This tray carries the dirty-water tank of a floor-washing robot: 230 N full, 438 × 240 mm in plan. Measure x back from the front screw line and y out from the robot's centre line. The tank covers x 16 to 454 and y 24 to 264. Frame tubes support the tray at x −37 to 13, 297 to 347 and 460 to 489, with M5 nuts at x 0 and 474.5, y 90 and 220. A drain valve already on the tank must pass down through x 388 to 432, y 160 to 242. A 40 mm standpipe with a 55 mm grommet passes at x 393, y 110; its flange needs two M5 fixings, 41 mm from the pipe's axis on a diagonal. A water valve hangs below on M4 screws at x 88, y 35 and 85, under a 6 mm deep groove in the tank. Frame posts limit y to 268. The electronics tray lies on the same front tube, up to x −13. Splashes are normal; 60 are made a year.

Most of this part is a flat floor with the right openings, so it is laser-cut from 3 mm 5052 aluminium and bent once. The alloy stands splashes without paint.

The longest free span is 284 mm. The tank's load there gives 0.525 × 284² / 8 = 5,300 N mm, and a plain 245 × 3 mm strip would see about 14 MPa. The inner edge is turned up to 24 mm, which stiffens the sheet and keeps the tank from sliding to the middle.

A 52 × 90 mm window lets the drain valve through as the tank is lowered. The 60 mm hole clears the standpipe's grommet, and two 5 mm holes beside it take pressed-in M5 studs, so the pipe's flange can be fitted from below.

The water valve's M4 nuts are pressed in from above. They stand 2 mm proud, inside the tank's groove, and the tank still sits flat. Four 5.5 mm holes take the frame screws.

The part in build123d (millimetres):

```python
"""Right deck. Here x = 0 lies 88 behind the front screw line, so the brief's x is this x + 88; y is the same, and z = 0 is the floor's underside."""

import math
from functools import cache
from build123d import *

HALF_L = 403
SKIN = 1.5
TUBE = 30
POST_X = HALF_L - SKIN - TUBE / 2
DECK_T = 3
DECK_SCREW_Y = (90, 220)
BEAM_X = -100
BEAM_SCREW_X = 12
TANK_Y = 144
TANK_W = 240
GROOVE_X = (0, 185)
STANDPIPE = (305, 110)
DRAIN = (322, 220)
OUTLET_X = 100
PUMP_AT, VALVE_AT, PUMP, VALVE = (GROOVE_X[0], -TANK_Y), (GROOVE_X[0], 60), (80, 56, 44), (36, 44, 44)  # their nuts lie in the tanks' grooves
EAR = 7
CLEAR = {3: 3.4, 4: 4.5, 5: 5.5, 6: 6.6, 8: 9, 10: 11}
CLINCH = {3: (4.2, 6.3, 1.5), 4: (5.4, 7.9, 2), 5: (6.4, 8.7, 2)}  # hole, body, height
CUT, SIDES = Mode.SUBTRACT, (-1, 1)
Z = Vector(0, 0, 1)


def polar(r, angle):
    return r * math.cos(math.radians(angle)), r * math.sin(math.radians(angle))


def ring(r, count, start=0):
    return [polar(r, start + 360 * k / count) for k in range(count)]


def circles(d, points, mode=CUT):
    with Locations(*points):
        Circle(d / 2, mode=mode)


def window(x0, x1, y0, y1, r, mode=CUT):
    with Locations(((x0 + x1) / 2, (y0 + y1) / 2)):
        RectangleRounded(abs(x1 - x0), abs(y1 - y0), r, mode=mode)


def folded(points, t, r=None):
    """Section of a sheet bent along a centre line, with inside radius r."""
    points, r = [Vector(p) for p in points], r or t
    ways = [(b - a).normalized() for a, b in zip(points, points[1:])]
    outline, bends = [], []
    for s in SIDES:
        face = [points[0] + Z.cross(ways[0]) * (s * t / 2)]
        for p, u, v in zip(points[1:], ways, ways[1:]):
            face.append(p + Z.cross(u + v) * (s * t / 2 / (1 + u.dot(v))))
            bends.append((face[-1], r if u.cross(v).Z * s > 0 else r + t))
        outline += (face + [points[-1] + Z.cross(ways[-1]) * (s * t / 2)])[::s]
    with BuildSketch() as section:
        Polygon(*outline, align=None)
        for p, radius in bends:
            fillet(section.vertices().sort_by_distance(p)[0], radius)
    return section.sketch


def ears(size, x, y, turn):
    return [(x + u, y + v) for u, v in ring(size[0] / 2 + EAR, 2, turn)]


PIPE_STUDS = ring(41, 2, 135)


def tank_deck(s):
    inner = TANK_Y - TANK_W / 2 - DECK_T / 2
    with BuildPart() as deck:
        with BuildSketch(Plane.YZ.offset(BEAM_X + 1)):
            add(folded([(s * inner, 24), (s * inner, DECK_T / 2), (s * 266, DECK_T / 2)], DECK_T, 4))
        extrude(amount=POST_X + 12 - BEAM_X - 1)
        with BuildSketch():
            circles(CLEAR[5], [(x, s * y) for x in (BEAM_X + BEAM_SCREW_X, POST_X) for y in DECK_SCREW_Y], Mode.ADD)
            if s < 0:
                circles(CLINCH[4][0], ears(PUMP, *PUMP_AT, 90), Mode.ADD)
                circles(60, [(OUTLET_X, -TANK_Y)], Mode.ADD)
            else:
                circles(CLINCH[4][0], ears(VALVE, *VALVE_AT, 90), Mode.ADD)
                circles(60, [STANDPIPE], Mode.ADD)
                circles(5, [Vector(STANDPIPE) + Vector(p) for p in PIPE_STUDS], Mode.ADD)
                window(DRAIN[0] - 26, DRAIN[0] + 26, DRAIN[1] - 66, DRAIN[1] + 24, 6, Mode.ADD)
        extrude(amount=DECK_T, mode=CUT)
    return deck.part


@cache
def make_right_deck():
    return tank_deck(1)


result = make_right_deck()
```
